The left upright of a bench robot's bridge joins the base to a beam. Take x outward from its inner face, y rearward from its middle, z up from the base's lower edge. The base offers M5 nuts at y ±27.5, z 16 and 83, and 4 mm dowels at y ±33, z 5. The beam's end has M4 threads at y −16, −2 and 25 and a 4 mm dowel at y 11, each at z 440.5 and 513.5; its top is at z 519. A buffer's M3 stud enters at y −34.5, z 477. A trim cap bears on the front at y −40, with M4 screws at x 15, z 464 and 490. A lid needs M4 threads on top at x 12.5, y ±34. A head striking the buffer pushes with 720 N along x, shared by two columns. 300 a year, indoors.

I extrude the column in 6063-T6, 25 × 80 mm, and mill it to 519 mm, flush with the beam. The middle is hollow. The solid edges take the base screws, the rear beam screws and the threads for lid and trim.

In a crash each column carries 360 N. Above the upper base screws the lever is 477 − 83 = 394 mm, so the moment is 142 N m. Through those screw holes the section modulus is about 5,100 mm³, which gives 28 MPa, low for this alloy.

The front four beam screws fall in the hollow. Their heads pass through the outer wall and clamp the inner one, so short screws do and the hollow is not crushed. The other heads are sunk as well.

At foot and top one dowel has a round hole and its partner a slot pointing at it, so the pair sets the angle without needing an exact distance. The coat is powder, masked at the joints.

The model, in build123d:

```python
"""Left column. Outward is -x here: the inner face lies at x 0 and the outer one at x -25."""

import itertools
from build123d import *

UP = (0, 0, 1)
FRONT = (0, -1, 0)
BACK = (0, 1, 0)
RIGHT = (1, 0, 0)
CUT = Mode.SUBTRACT


def both(half, middle=0):
    return (middle - half, middle + half)


def grid(*axes):
    """Every point that the given x, y and z values make."""
    return list(itertools.product(*(a if isinstance(a, tuple) else (a,) for a in axes)))


PITCH = {2.5: 0.45, 3: 0.5, 4: 0.7, 5: 0.8, 6: 1, 8: 1.25}
TAP_DRILL = {2.5: 2.05, 3: 2.5, 4: 3.3, 5: 4.2, 6: 5, 8: 6.8}
CLEARANCE = {2.5: 2.9, 3: 3.4, 4: 4.5, 5: 5.5, 6: 6.6, 8: 9}
COUNTERBORE = {2.5: 5.1, 3: 6.1, 4: 7.6, 5: 9.5}
DOWEL_SLIP = 4.01
DOWEL_SLOT_W, DOWEL_FLOAT, DOWEL_SEAT = 4.03, 0.5, 7  # the slot for a pair's second dowel, its room either way, and the depth of a blind seat
BASE_HALF = 310
BASE_Z = 35
SIDE_SLOTS = (16, 83)
HARNESS_Y, HARNESS_Z, HARNESS_WINDOW = 91, 49, (24, 36)
COLUMN_T, COLUMN_W, COLUMN_H, COLUMN_Y = 25, 80, 519, 99
COLUMN_BOLT_Y, COLUMN_PORT_Y, COLUMN_GROOVE_Y = 27.5, 34, 22
COLUMN_DOWEL, BEAM_DOWEL_Y = (33, 5), 50
BEAM_H = 84
BEAM_FRONT = 60
BEAM_TOP = BASE_Z + COLUMN_H
BEAM_Z = BEAM_TOP - BEAM_H / 2
BEAM_DEEP_PORTS, BEAM_REAR_PORT, BEAM_PORT_Z = (23, 37), 64, 36.5
BEAM_FLOOR = 30
END_CAP_SCREW = (15, 13)
BELT_Z = 10.5
JACK_X = 24.5
X_MOTOR = -280
X_SPAN = 570


def seats(out, points):
    """A place at each point, its z pointing out of the face."""
    return [Location(Plane(p, z_dir=out)) for p in points]


def holes(out, points, d, depth):
    with Locations(*seats(out, points)):
        Cylinder(d / 2, depth, align=(Align.CENTER, Align.CENTER, Align.MAX), mode=CUT)


def cones(out, points, depth, wide, narrow, height):
    with Locations(*[seat * Pos(0, 0, -depth) for seat in seats(out, points)]):
        Cone(narrow / 2, wide / 2, height, align=(Align.CENTER, Align.CENTER, Align.MAX), mode=CUT)


def blind_tapped(out, points, m, depth):
    """A thread at its major diameter, with the tap drill and its point below."""
    holes(out, points, m, depth)
    holes(out, points, TAP_DRILL[m], depth + 2 * PITCH[m])
    cones(out, points, depth + 2 * PITCH[m], TAP_DRILL[m], 0, 0.3 * TAP_DRILL[m])


def dowel_seats(out, points, d=2.98):
    """Reamed blind for a dowel, with the pilot drill and its point below."""
    pilot = round(d - 0.2, 1)
    holes(out, points, d, DOWEL_SEAT)
    holes(out, points, pilot, DOWEL_SEAT + 0.5)
    cones(out, points, DOWEL_SEAT + 0.5, pilot, 0, 0.3 * pilot)


def dowel_slot(out, pair, depth):
    """Takes the second dowel of a pair and points at the first, so that it sets the angle and leaves their distance free."""
    first, second = map(Vector, pair)
    extrude(Plane(second, first - second, out) * slot(*grid(both(DOWEL_FLOAT), 0), DOWEL_SLOT_W), depth, dir=-Vector(out), mode=CUT)


def counterbored(out, points, m, depth, sink):
    holes(out, points, CLEARANCE[m], depth)
    holes(out, points, COUNTERBORE[m], sink)


def outline(*corners):
    """A sketch through corners (u, v) or (u, v, radius)."""
    with BuildSketch() as sketch:
        Polygon(*[c[:2] for c in corners], align=None)
        for u, v, radius in (c for c in corners if len(c) == 3):
            fillet(sketch.vertices().sort_by_distance((u, v, 0))[0], radius)
    return sketch.sketch


def symmetric(*corners, about="v"):
    """An outline from its half on one side of the u or v axis."""
    su, sv = (-1, 1) if about == "v" else (1, -1)
    return outline(*corners, *[(su * c[0], sv * c[1], *c[2:]) for c in reversed(corners)])


def oblong(us, vs, radius=0):
    return outline(*[(us[i], vs[j], radius)[:3 if radius else 2] for i, j in ((0, 0), (1, 0), (1, 1), (0, 1))])


def slot(a, b, width):
    with BuildSketch() as sketch:
        SlotCenterPoint(((a[0] + b[0]) / 2, (a[1] + b[1]) / 2), b, width)
    return sketch.sketch


def prism(axis, sketch, span, mode=Mode.ADD, at=Location()):
    """Extrudes a sketch along X (drawn in y, z), Y (drawn in x, z) or Z."""
    plane, way = {"X": (Plane.YZ, RIGHT), "Y": (Plane.XZ, BACK), "Z": (Plane.XY, UP)}[axis]
    start = at * Pos(Vector(way) * min(span))
    extrude(start * Location(plane) * sketch, abs(span[1] - span[0]), dir=(start * Pos(way)).position - start.position, mode=mode)


def harness_window(middle):
    return oblong(both(HARNESS_WINDOW[0] / 2, middle), both(HARNESS_WINDOW[1] / 2, HARNESS_Z), 6)


BEAM_IN_COLUMN = (BEAM_FRONT - COLUMN_Y, BEAM_Z - BASE_Z)
BEAM_SCREW_Z = both(BEAM_PORT_Z, BEAM_IN_COLUMN[1])
BEAM_DEEP_Y = tuple(y + BEAM_IN_COLUMN[0] for y in BEAM_DEEP_PORTS)
X_BUFFER = (0, BEAM_IN_COLUMN[0] + 4.5, BEAM_IN_COLUMN[1])
X_JACK, X_JACK_SINK = (COLUMN_T, BEAM_IN_COLUMN[0] + BEAM_FLOOR - BELT_Z, BEAM_IN_COLUMN[1]), BASE_HALF + COLUMN_T - X_MOTOR - X_SPAN - JACK_X
GROMMET_AT = (COLUMN_T, -10, COLUMN_H - 100)
COLUMN_FOOT_DOWELS = grid(0, both(COLUMN_DOWEL[0]), COLUMN_DOWEL[1])
COLUMN_TOP_DOWELS, COLUMN_WALL = grid(0, BEAM_DOWEL_Y + BEAM_IN_COLUMN[0], BEAM_SCREW_Z), 4.5
hand = -1

out, inward, length = (hand, 0, 0), (-hand, 0, 0), (0, COLUMN_H)
with BuildPart() as part:
    prism("Z", oblong((0, hand * COLUMN_T), both(COLUMN_W / 2), 1.5), length)
    prism("Z", oblong((hand * COLUMN_WALL, hand * (COLUMN_T - 4)), both(21), 1), length, CUT)
    for y in both(COLUMN_GROOVE_Y):  # the die rounds the grooves' lips and roots
        prism("Z", symmetric((-hand, 2), (0, 2), (0, 1, 0.4), (hand, 1, 0.4), about="u"), length, CUT, Pos(0, y, 0))
    counterbored(out, grid(hand * COLUMN_T, both(COLUMN_BOLT_Y), SIDE_SLOTS), 5, COLUMN_T, 11.3)
    counterbored(out, grid(hand * COLUMN_T, BEAM_DEEP_Y, BEAM_SCREW_Z), 4, COLUMN_T, 21)
    counterbored(out, grid(hand * COLUMN_T, BEAM_REAR_PORT + BEAM_IN_COLUMN[0], BEAM_SCREW_Z), 4, COLUMN_T, 4.2)
    blind_tapped(FRONT, grid(hand * END_CAP_SCREW[0], -COLUMN_W / 2, both(END_CAP_SCREW[1], BEAM_IN_COLUMN[1])), 4, 10)
    blind_tapped(UP, grid(hand * COLUMN_T / 2, both(COLUMN_PORT_Y), COLUMN_H), 4, 10)
    blind_tapped(inward, [X_BUFFER], 3, 5)
    dowel_seats(inward, COLUMN_FOOT_DOWELS[:1], DOWEL_SLIP)
    dowel_slot(inward, COLUMN_FOOT_DOWELS, DOWEL_SEAT)
    holes(inward, COLUMN_TOP_DOWELS[:1], DOWEL_SLIP, COLUMN_WALL)
    dowel_slot(inward, COLUMN_TOP_DOWELS, COLUMN_WALL)
    if hand > 0:  # ways for the harness
        prism("X", harness_window(HARNESS_Y - COLUMN_Y), (0, 5), CUT)
        prism("X", oblong((-1, 20), both(30, BEAM_IN_COLUMN[1]), 6), (0, 5), CUT)
        holes(out, [GROMMET_AT], 12.2, 4)
        counterbored(out, [X_JACK], 4, COLUMN_T, X_JACK_SINK)  # the X belt's jack screw

result = part.part
```
